- Socket under a drone's lift-out 20-litre container: feeds four pumps, or lets granules fall through.
- Datum: throat axis on the deck's top, x forward, z up, mm.
- Container: 52 mm spigot, its end at z 7, sealed by a 51.5 × 3 O-ring resting at z 24.5. A ring welded on top at z 30 keeps the O-ring in.
- Strainer: 52 mm flange lying at z 4.
- Gate: 1.5 thick, 68 wide, slides along x on the deck; sealed from above by a 57 × 3 O-ring. When it opens forward, its ears, 86 across, stop against this part's rear end at x −48.
- Deck: 46 mm port; screw holes at (±42, ±50).
- M6 fittings at z 12: pumps at (0, ±40) facing sideways and (37, ±10) facing forward; level sensor at (−40, 0) facing back.
- Head up to 4 kPa; pesticides and fertiliser.
- 5,000 a year.

Separate socket, manifold and gate guide would each need a seal, so one moulding does all three. Glass-filled polypropylene withstands the chemicals and is stiff enough to hold the seals.

A 62 mm neck stands on a 6 mm base. Its bore steps down: about 57 mm for the throat seal, 53 mm for the spigot, 40 mm below the strainer. The throat seal gets about 2.3 mm of room for its 3 mm cord, a firm squeeze that still lets the spigot slide.

Underneath, a channel guides the gate with 0.35 mm of play in height. The seal groove's floor lies 2.55 mm above the gate, so its seal is squeezed 15 %. Ribs run from the neck to the four screws and keep the base from lifting off that seal.

Five bosses are drilled and tapped M6. Beside each, a pocket in the bore lets liquid reach the port from under the spigot's end. Small cores from below thin the plastic under the ports.

CAD program (CadQuery, mm):

```python
"""Tank seat. Socket for the container's throat, manifold for the pumps and guide of the gate; its origin lies on the throat's axis, 261 mm below the deck's top."""

import math
import cadquery as cq

ARM_Z = 286
DRAFT = 0.6
DECK_GAP = 50
LOW_TOP = ARM_Z - DECK_GAP / 2
THROAT_D = 52
GATE_T = 1.5
GATE_W = 68
LEDGE_Z = 265
LEDGE_D = 40
SEAT_R, SEAT_END, SEAT_FLANGE, SEAT_STEP, SEAT_TOP, PORT_Z, PORT_L = 31, 48, 267, 285.5, 291, 273, 10
SEAT_SCREWS = [(u, v) for u in (-42, 42) for v in (-50, 50)]
PORTS = [(0, -40, -90), (37, -10, 0), (37, 10, 0), (0, 40, 90)]  # from the throat: x, y, heading
UP, DOWN = (0, 0, 1), (0, 0, -1)


def tan(angle):
    return math.tan(math.radians(angle))


def polar(r, angle):
    return r * math.cos(math.radians(angle)), r * math.sin(math.radians(angle))


def both(half):
    """A half outline and its mirror image across the x axis."""
    return list(half) + [(x, -y) for x, y in reversed(half)]


def across(half):
    """A half outline and its mirror image across the upright axis."""
    return list(half) + [(-x, y) for x, y in reversed(half)]


def post(at, d, height, draft, way=UP):
    """A round boss, d across at its root and narrowing by the draft."""
    return cq.Solid.makeCone(d / 2, d / 2 - height * tan(draft), height, cq.Vector(*at), cq.Vector(*way))


SEAT_PLAN = across(both([(27, -41), (36, -56), (SEAT_END, -56)]))
GATE_TOP, GATE_GROOVE = LOW_TOP + GATE_T + 0.35, 2.55
SEAT_PORTS = PORTS + [(-PORTS[-1][1], 0, 180)]  # the last takes the level sensor
SEAT_CORES, SEAT_CORE_H = [polar(35.6, math.degrees(math.atan2(y, x)) + turn) for x, y, _ in SEAT_PORTS for turn in (-4, 4)], 5.4  # they thin the wall under each port
DISH_T = 1.5

plan = (
    cq.Sketch()
    .polygon(SEAT_PLAN + SEAT_PLAN[:1])
    .vertices("not (>Y or <Y)")
    .fillet(6)
    .reset()
    .vertices(">Y or <Y")
    .fillet(5)
    .reset()
)
seat = cq.Workplane("XY", origin=(0, 0, LOW_TOP)).placeSketch(plan).extrude(SEAT_FLANGE - LOW_TOP, taper=1)
seat = seat.union(cq.Workplane(obj=post((0, 0, SEAT_FLANGE), 2 * SEAT_R, SEAT_TOP - SEAT_FLANGE, 1)))

port_plan = (
    cq.Sketch()
    .push([((0.06 - PORT_L - 3) / 2, 0)])
    .rect(PORT_L + 3 + 0.06, 2 * 5.3)
    .reset()
    .vertices()
    .fillet(1.5)
    .reset()
)
port = cq.Workplane("XY").placeSketch(port_plan).extrude(PORT_Z + 5.5 - SEAT_FLANGE, taper=DRAFT)
for x, y, angle in SEAT_PORTS:
    seat = seat.union(port.rotate((0, 0, 0), (0, 0, 1), angle).translate((x, y, SEAT_FLANGE)))

for x, y in SEAT_SCREWS:  # ribs that keep the gate seal squeezed
    rib = (
        cq.Workplane(cq.Plane((0, 0, SEAT_FLANGE), (x, y, 0), UP))
        .center((SEAT_R - 2 + 59) / 2, 0)
        .rect(59 - (SEAT_R - 2), 2 * 1.2)
        .extrude(13, taper=1)
    )
    seat = seat.union(rib)

for x, y in SEAT_CORES:
    seat = seat.cut(post((x, y, LOW_TOP), 3.8, SEAT_CORE_H, 1))
seat = seat.cut(post((0, 0, SEAT_TOP), THROAT_D + 1, SEAT_TOP - LEDGE_Z, DRAFT, DOWN))
seat = seat.cut(post((0, 0, LEDGE_Z), LEDGE_D, LEDGE_Z - LOW_TOP, DRAFT, DOWN))
for x, y, _ in SEAT_PORTS:  # each port draws from under the spigot's end
    u, v = polar(23.6, math.degrees(math.atan2(y, x)))
    seat = seat.cut(post((u, v, SEAT_TOP), 8.6, SEAT_TOP - SEAT_FLANGE, DRAFT, DOWN))
seat = seat.cut(post((0, 0, SEAT_TOP), THROAT_D + 5, SEAT_TOP - SEAT_STEP, DRAFT, DOWN))
seat = seat.cut(post((0, 0, SEAT_TOP), THROAT_D + 5 + DISH_T, DISH_T, 45, DOWN))  # leads the seal in, and clears the retainer's radius

gate = cq.Workplane("XY", origin=(0, 0, LOW_TOP)).rect(120, GATE_W + 0.8).extrude(GATE_TOP - LOW_TOP)
groove = cq.Workplane("XY", origin=(0, 0, LOW_TOP)).circle(32.2).circle(28).extrude(GATE_T + GATE_GROOVE)
seat = seat.cut(gate).cut(groove)

for x, y in SEAT_SCREWS:
    seat = seat.cut(post((x, y, SEAT_FLANGE), 4.9, SEAT_FLANGE - LOW_TOP, 1, DOWN))

for x, y, angle in SEAT_PORTS:
    u, v = polar(1, angle)
    seat = seat.cut(cq.Solid.makeCylinder(6 / 2, PORT_L + 5, cq.Vector(x + u, y + v, PORT_Z), cq.Vector(-u, -v, 0)))

result = seat
```
